- Two per vehicle, 600 a year.
- It closes the front of a rail bogie, so that hands and loose cables stay away from the rollers behind it.
- Datum: the bogie's swivel axis and the line of the fixing screws; x toward the nose, z up.
- Fixing: the bogie plate's two side edges, at y ±77, with M4 threads at x 159 and 169, z 0.
- Behind it: two rollers 45 across on an axle at x 208, z 96, and their supports, which reach x 219 and y ±43.
- Room: up to x 245, so that the vehicle keeps its length; rail walls at y ±200, the rail's roof at z 119.
- No working load, only a knock by hand when the vehicle is lifted off the rail.
- Clean room, wiped with dilute alcohol.

With no working load, a thin bent sheet will do. I take 2 mm 5052-H32, which bends without cracking, cut it by laser and powder coat it.

One strip wraps round the nose with four bends of 45°. Its sides lie flat on the plate's edges and take two M4 screws each. From x 200 they slant inward to a front face at x 237, 84 mm wide. The front face stays 4.5 mm off the rollers, and the slanted faces clear the roller supports by about 10 mm.

The rollers set the guard's height: they stand from z 74 to 119, and a top edge at z 81 would leave 38 mm of their 45 open to hands and cables. I take the edge up to z 113. That leaves 6 mm under the rail's roof, a gap narrower than the holes in the front.

The guard is 135 mm high, from 22 mm below the screws to 113 mm above them. Above the screw area the cheeks are cut back to x 175. The front has 40 holes of 7 mm, small enough to keep fingers out, and they stay clear of the bends.

The part in FreeCAD (millimetres):

```python
"""Nose guard. z = 0 is the line of its screws."""

import math
import FreeCAD as App
import Part
from FreeCAD import Vector


def grid(xs, ys):
    return [(x, y) for x in xs for y in ys]


def row(pitch, count, middle=0):
    return [middle + pitch * (k - (count - 1) / 2) for k in range(count)]


CLEAR = {2.5: 2.9, 3: 3.4, 4: 4.5, 5: 5.5, 6: 6.6}
PLATE_Z, PLATE_T = 778, 12
GUARD_T, GUARD_Y, GUARD_Z, GUARD_TOP, GUARD_SCREW_X = 2, 79, 762, 897, (159, 169)  # the top covers the rollers, 6 under the rail's roof
UP = Vector(0, 0, 1)
FAR = Vector(0, 1, 0)
RIGHT = Vector(1, 0, 0)


def outline(points):
    """A face through corners (x, y) or (x, y, radius)."""
    spots = [Vector(p[0], p[1], 0) for p in points]
    corners = []
    for k, (here, (_, _, *radius)) in enumerate(zip(spots, points)):
        if not radius:
            corners.append([here])
            continue
        r = radius[0]
        back = (spots[k - 1] - here).normalize()
        ahead = (spots[(k + 1) % len(spots)] - here).normalize()
        half = back.getAngle(ahead) / 2
        start = here + back * (r / math.tan(half))
        middle = here + (back + ahead).normalize() * (r / math.sin(half) - r)
        end = here + ahead * (r / math.tan(half))
        corners.append([start, middle, end])
    edges = []
    for k, corner in enumerate(corners):
        edges.append(Part.LineSegment(corners[k - 1][-1], corner[0]).toShape())
        if len(corner) == 3:
            edges.append(Part.Arc(*corner).toShape())
    return Part.Face(Part.Wire(edges))


def mirrored_y(half):
    """Closes an outline that is given on one side of the x axis."""
    return half + [(x, -y, *r) for x, y, *r in reversed(half)]


def inset(points, by, closed=True):
    """The line through the corners, moved to its left; radii follow."""
    spots, moved = [Vector(p[0], p[1], 0) for p in points], []
    for k, (here, (_, _, *radius)) in enumerate(zip(spots, points)):
        come = (here - spots[k - 1]).normalize()
        go = (spots[(k + 1) % len(spots)] - here).normalize()
        if not closed:
            come, go = go if k == 0 else come, come if k == len(spots) - 1 else go
        corner = here + UP.cross(come + go) * (by / (1 + come.dot(go)))
        moved.append((corner.x, corner.y, *[r - by * math.copysign(1, come.cross(go).z) for r in radius]))
    return moved


def bent(points, thickness):
    """The section of a sheet that lies to the left of the line."""
    return points + inset(points, thickness, closed=False)[::-1]


level = PLATE_Z + PLATE_T / 2
bottom, top, cheek, nose = GUARD_Z - level, GUARD_TOP - level, 175, 237

section = outline(bent(mirrored_y([(153, -GUARD_Y), (200, -GUARD_Y, 2 * GUARD_T), (nose, -42, 2 * GUARD_T)]), GUARD_T))
section.translate(Vector(0, 0, bottom))
part = section.extrude(UP * (top - bottom))
part = part.cut(Part.makeBox(cheek, 2 * GUARD_Y, top - 20, Vector(0, -GUARD_Y, 20)))

holes = [Part.makeCylinder(CLEAR[4] / 2, 2 * GUARD_Y, Vector(x, -GUARD_Y, z), FAR)
         for x, z in grid(GUARD_SCREW_X, [0])]
holes += [Part.makeCylinder(7 / 2, GUARD_T, Vector(nose - GUARD_T, y, z), RIGHT)
          for y, z in grid(row(12, 5), row(11, 8, (bottom + top) / 2))]

result = part.cut(holes)
Part.show(result)
```
